- Holds the upright post of a bench pipetting arm on its base plate. Datum: the plate's top, z = 0, on the post's axis.
- Post: tube, 30 mm outside. It is turned about 2° either way at assembly, then fixed.
- Plate: four M4 threads on a 53 mm circle, at 45° to X.
- A spindle (20 mm outside, 16 mm bore) moves inside the post. An M6 dog screw limits it: 10 mm of thread, then a 4.5 mm dog 4 mm long. It comes in from +Y at z = 51, and its tip must end 8 mm from the axis.
- A cable plug, 9 × 2.6 mm, leaves toward +X at z = 10.5.
- A cover's wall stands 33 mm from the axis on the +X side; a ring on the post starts at z = 82.
- Load: 5 N m of bending and 50 N down.
- Wiped with alcohol. 60 a year.

The dog screw sets the outside diameter. Its head seats on a 44 mm body, 22 mm from the axis, and 22 − 14 = 8 mm puts the tip where it is wanted. With the screw at z = 51, a height of 58 mm leaves 4 mm of metal above its thread.

I turn the socket from 6061-T6 bar, drill and tap it in a jig, and anodise it. The bore is 30.25 mm, so the post can be turned. Two M5 set screws at z = 14 and 36 then press it against the opposite wall.

The flange is 62 mm across and 4 mm thick, 2 mm clear of the cover's wall. A 7 mm M4 head on the 53 mm circle clears the body by 1 mm. If the far pair of screws takes all the bending, each pulls 5000/(2 × 49.7) = 50 N, which is little for M4. An 11 mm side hole passes the cable's plug.

The model, in CadQuery:

```python
"""Post socket."""

import math
import cadquery as cq

CLEAR = {2: 2.4, 3: 3.4, 4: 4.5, 6: 6.6}  # ISO 273 medium
FOOT_H = 3
PLATE_T = 8
DECK = FOOT_H + PLATE_T
SOCKET_FLANGE, SOCKET_FLANGE_T, SOCKET_D, SOCKET_H, SOCKET_BORE, SOCKET_PCD = 62, 4, 44, 58, 30.25, 53
SOCKET_SCREWS = [(SOCKET_PCD / 2 * math.cos(math.radians(a)), SOCKET_PCD / 2 * math.sin(math.radians(a))) for a in range(45, 360, 90)]
POST_SCREWS, CABLE_HOLE_H, CABLE_HOLE = (14, 36), 10.5, 11  # above the plate; the hole passes the harness's plug
KEEPER_Z = 62
KEEPER_D = 6


def socket_profile():
    r, b = SOCKET_D / 2, SOCKET_BORE / 2
    f = SOCKET_FLANGE / 2
    return (
        cq.Workplane("XZ")
        .moveTo(b, 0)
        .lineTo(f, 0)
        .lineTo(f, SOCKET_FLANGE_T - 0.5)
        .lineTo(f - 0.5, SOCKET_FLANGE_T)
        .lineTo(r + 0.4, SOCKET_FLANGE_T)
        .tangentArcPoint((r, SOCKET_FLANGE_T + 0.4), relative=False)
        .lineTo(r, SOCKET_H - 0.5)
        .lineTo(r - 0.5, SOCKET_H)
        .lineTo(b + 0.8, SOCKET_H)
        .lineTo(b, SOCKET_H - 0.8)
        .close()
    )


flange_holes = cq.Workplane("XY").pushPoints(SOCKET_SCREWS).circle(CLEAR[4] / 2).extrude(SOCKET_H)
post_holes = cq.Workplane("YZ").pushPoints([(0, z) for z in POST_SCREWS]).circle(5 / 2).extrude(-SOCKET_D)
keeper_hole = cq.Workplane("XZ").center(0, KEEPER_Z - DECK).circle(KEEPER_D / 2).extrude(-SOCKET_D)
cable_hole = cq.Workplane("YZ").center(0, CABLE_HOLE_H).circle(CABLE_HOLE / 2).extrude(SOCKET_D)

socket = (
    socket_profile()
    .revolve(360, (0, 0, 0), (0, 1, 0))
    .cut(flange_holes)
    .cut(post_holes)
    .cut(keeper_hole)
    .cut(cable_hole)
)

result = socket
```
